Beside the base of a benchtop router, a drag chain 25 mm wide rolls out along the left side. It needs a floor to lie on. Datum: outer face of the base's side rail, at the middle of its 520 mm length; "rear" is positive.

- The floor's top is level with the rail's underside, which is flat for 35 mm inward.
- M4 threads in the rail: 9 mm inward, at ±83.5 and ±250.5 mm.
- Rubber feet, 30 mm across, stand under the rail 18 mm inward, at ±224 mm.
- The chain's centre runs 13 mm outward. Its fixed end is held by two M3 screws at +232 and +240 mm.
- The bench is 15 mm below the rail.
- Load: chain and cables, under 10 N. Hands reach the outer edge.
- 800 a year.

With under 10 N to carry and a flat job to do, this is a laser-cut blank of 3 mm 5052 sheet with no bends. It screws up against the rail's underside, so its top face is at the right level by itself.

It runs the full 520 mm and reaches 25 mm outward under the chain. It laps 15 mm under the rail, enough for the M4 holes. The feet would foul that lap, so a notch 32 mm wide goes round each, leaving 1 mm of clearance.

The two M3 holes for the chain's end are tapped straight into the 3 mm sheet, so no nuts hang below. The outer corners have a 10 mm radius for the hands that meet them. That blunts the tray only in plan, and a laser leaves the rims sharp, so the blank is deburred after cutting: a 0.3 mm edge break runs round the whole outline, top and bottom, notches included.

The part in build123d (millimetres):

```python
"""Chain tray.

x = 0 is the middle of the machine: the rail's outer face is at x = -164, and outward is -x.
y runs rearward from the middle of the rail; z = 0 is the tray's underside.
"""

import math
from collections import namedtuple
from build123d import *

TAP_DRILL = {3: 2.5, 4: 3.3, 5: 4.2, 6: 5, 8: 6.8}
CLEAR = {3: 3.4, 4: 4.5, 5: 5.5, 6: 6.6}
LEAD_IN = 0.5  # chamfer at the mouth of each seat
EDGE_BREAK = 0.3  # round the whole outline, top and bottom, for the hands that meet it
DRILL_POINT = 140
REAM_STOCK, REAM_ROOM = 0.2, 0.6  # a reamer's hole is drilled this much smaller, and if blind this much deeper
FOOT_D = 30
FOOT_X = 146
FOOT_Y = 36
BASE_L = 520
TRAY_T, TRAY_EDGE, TRAY_CORNER = 3, -189, 10
TRAY_LAP, TRAY_BOLT_X, TRAY_BOLT_PITCH, TRAY_NOTCH = -149, -155, 167, FOOT_D + 2  # under the rail, with a notch round each foot
TRAY_BOLTS = [(k - 1.5) * TRAY_BOLT_PITCH for k in range(4)]  # from the middle of the rail
CHAIN_BOLTS = (-6, -14)  # along an end link, from its pin
Y_CHAIN_X = -177
Y_CHAIN_FIXED = 486
UP = (0, 0, 1)
DOWN = (0, 0, -1)


def at(point, axis=UP, x_dir=None):
    """A place whose z runs along axis."""
    return Location(Plane(origin=point, x_dir=x_dir, z_dir=axis))


def turned(*points):
    """The half section of a turned piece about z, from (diameter, z) pairs."""
    with BuildSketch(Plane.XZ) as half:
        Polygon(*[(d / 2, z) for d, z in points], align=None)
    return half.sketch


Holes = namedtuple("Holes", "kind d depth at along through thread", defaults=(False, 0))


def tapped_through(m, depth, points, along):
    return Holes("tap", m, depth, points, along, True, depth)


def cut_holes(table):
    for h in table:
        if h.kind == "countersink":
            wall = [(h.d, 0), (0, h.depth)]
        elif h.kind == "tap" and not h.through:
            core = TAP_DRILL[h.d]
            point = core / 2 / math.tan(math.radians(DRILL_POINT / 2))
            wall = [(h.d, 0), (h.d, h.thread), (core, h.thread), (core, h.depth), (0, h.depth + point)]
        elif h.kind == "drill" and not h.through:
            wall = [(h.d, 0), (h.d, h.depth), (0, h.depth + h.d / 2 / math.tan(math.radians(DRILL_POINT / 2)))]
        elif h.kind == "ream" and not h.through:
            core, floor = round(h.d - REAM_STOCK, 1), h.depth + REAM_ROOM
            point = core / 2 / math.tan(math.radians(DRILL_POINT / 2))
            wall = [(h.d + 2 * LEAD_IN, 0), (h.d, LEAD_IN), (h.d, h.depth), (core, h.depth), (core, floor), (0, floor + point)]
        elif h.kind in ("seat", "bore", "ream"):
            wall = [(h.d + 2 * LEAD_IN, 0), (h.d, LEAD_IN), (h.d, h.depth), (0, h.depth)]
        else:
            wall = [(h.d, 0), (h.d, h.depth), (0, h.depth)]
        tool = Solid.revolve(turned((0, 0), *wall).face(), 360, Axis.Z)
        with Locations(*[at(p, h.along) for p in h.at]):
            add(tool, mode=Mode.SUBTRACT)


TRAY_NOTCH_X = -FOOT_X - TRAY_NOTCH / 2
TRAY_OUTLINE = [  # x, y, corner radius, clockwise; its x is the machine's, and y runs from the middle of the rail
    (TRAY_EDGE, BASE_L / 2, TRAY_CORNER), (TRAY_LAP, BASE_L / 2, 1),
    *[(x, end * (BASE_L / 2 - FOOT_Y) + side * TRAY_NOTCH / 2, r) for end in (1, -1)
        for x, side, r in ((TRAY_LAP, 1, 1), (TRAY_NOTCH_X, 1, 8), (TRAY_NOTCH_X, -1, 8), (TRAY_LAP, -1, 1))],
    (TRAY_LAP, -BASE_L / 2, 1), (TRAY_EDGE, -BASE_L / 2, TRAY_CORNER)]
TRAY_HOLES = [tapped_through(3, TRAY_T, [(Y_CHAIN_X, Y_CHAIN_FIXED - u - BASE_L / 2, TRAY_T) for u in CHAIN_BOLTS], DOWN)]

with BuildPart() as tray:
    with BuildSketch() as flat:
        Polygon(*[(x, y) for x, y, _ in TRAY_OUTLINE[::-1]], align=None)
        for x, y, radius in TRAY_OUTLINE:
            fillet(flat.vertices().sort_by_distance((x, y))[0], radius)
        with Locations(*[(TRAY_BOLT_X, y) for y in TRAY_BOLTS]):
            Circle(CLEAR[4] / 2, mode=Mode.SUBTRACT)
    extrude(amount=TRAY_T)
    chamfer([edge for face in tray.faces().filter_by(Axis.Z) for edge in face.outer_wire().edges()], EDGE_BREAK)
    cut_holes(TRAY_HOLES)

result = tray.part
```
